We need a guard round a ball-throwing wheel, 3,000 a year. Take the wheel's middle as datum, Z along its axis toward the motor, Y toward the ball's path.

The foam wheel is 90 across and 22 wide and turns at up to 6,000 rpm. It should be covered round its rim and on the motor's side, so that fingers and stray balls stay off. The motor, 35.8 across, stands on a flat mount whose face is at Z 25. The guard sits on that face, and the motor's cover clamps it there with two M2.5 screws at X ±29.2, Y 4.1.

Neighbouring parts and the ball need the room past Y 19 where Z is below 14, and past Y 9 above that. The motor side gets warm; the hall is dry.

A cup open on one side is the natural moulding: ABS with 2 mm walls, parted at the rim. It is 108 mm across there and 106 at the floor, so the wall draws from the tool by itself. Inside, the rim is 52 mm from the axis, which leaves 7 mm round the tyre.

The rim ends at Z −13, 2 mm past the wheel's edge. The outer edge at the floor is rounded by 5 mm.

Toward the ball the cup is cut away in two steps, to about Y 17 beside the wheel and Y 8 at the floor. One straight cut at 8 would be simpler but would bare more of the tyre. The cut faces lean 3°, so that the mould's halves can shut on each other; at 2° they would scuff and then flash. Toward the motor they therefore go back by 1.4 mm beside the wheel and by 0.7 mm from the step to the floor.

The floor has a 36.4 mm round opening for the motor, which breaks out toward the ball, and two 2.9 mm holes for the cover's screws, so the guard needs no fixings of its own.

CAD program (build123d, mm):

```python
"""Guard."""

from math import cos, hypot, radians, sin
from build123d import *

MOUNT_Z = 19
MOUNT_T = 6
MOTOR_Z = MOUNT_Z + MOUNT_T
MOTOR_D = 35.8
GUARD_D, GUARD_RIM, GUARD_WALL, GUARD_EDGE, GUARD_TAPER = 108, -13, 2, 5, 1
GUARD_CUT, GUARD_STEP, GUARD_STEP_Z = 17, 8.5, 14
COVER_Z = MOTOR_Z + GUARD_WALL
FLUTE_OUT = 29.5
FLUTE_ANGLE = 8
FLUTES = [(s * FLUTE_OUT * cos(radians(FLUTE_ANGLE)), FLUTE_OUT * sin(radians(FLUTE_ANGLE))) for s in (1, -1)]


def outline(points, radius=0.0, corners=None):
    """A polygon; the corners listed, or all, are rounded."""
    area = sum(p[0] * q[1] - q[0] * p[1] for p, q in zip(points, [*points[1:], points[0]]))
    with BuildSketch() as sketch:
        Polygon(*(points if area > 0 else points[::-1]), align=None)
        if radius:
            chosen = points if corners is None else [points[k] for k in corners]
            fillet([v for v in sketch.vertices() if any(hypot(v.X - x, v.Y - y) < 1e-4 for x, y in chosen)], radius)
    return sketch.sketch


def guard_body(wall=0.0):
    """The guard's outside, or with a wall the room in it."""
    with BuildPart() as cup:
        with BuildSketch(Plane.XZ):
            add(outline([(0, GUARD_RIM), (GUARD_D / 2 - wall, GUARD_RIM), (GUARD_D / 2 - GUARD_TAPER - wall, COVER_Z - wall), (0, COVER_Z - wall)], GUARD_EDGE - wall, (2,)))
        revolve(axis=Axis.Z)
    return cup.part


def guard_cutaway():
    """What is left off toward the nip, in two steps that lean 3 degrees, as the mould's halves shut on them."""
    far = GUARD_D
    with BuildPart() as cut:
        with BuildSketch(Plane.YZ):
            add(outline([(GUARD_CUT + 0.5, GUARD_RIM - 1), (GUARD_CUT - 1, GUARD_STEP_Z), (GUARD_STEP + 0.25, GUARD_STEP_Z), (GUARD_STEP - 0.5, COVER_Z + 1), (far, COVER_Z + 1), (far, GUARD_RIM - 1)], 1, (1,)))
        extrude(amount=far, both=True)
    return cut.part


with BuildPart() as guard:
    add(guard_body())
    add(guard_body(GUARD_WALL), mode=Mode.SUBTRACT)
    add(guard_cutaway(), mode=Mode.SUBTRACT)
    Hole(MOTOR_D / 2 + 0.3)
    with Locations(*FLUTES):
        Hole(2.9 / 2)

result = guard.part
```
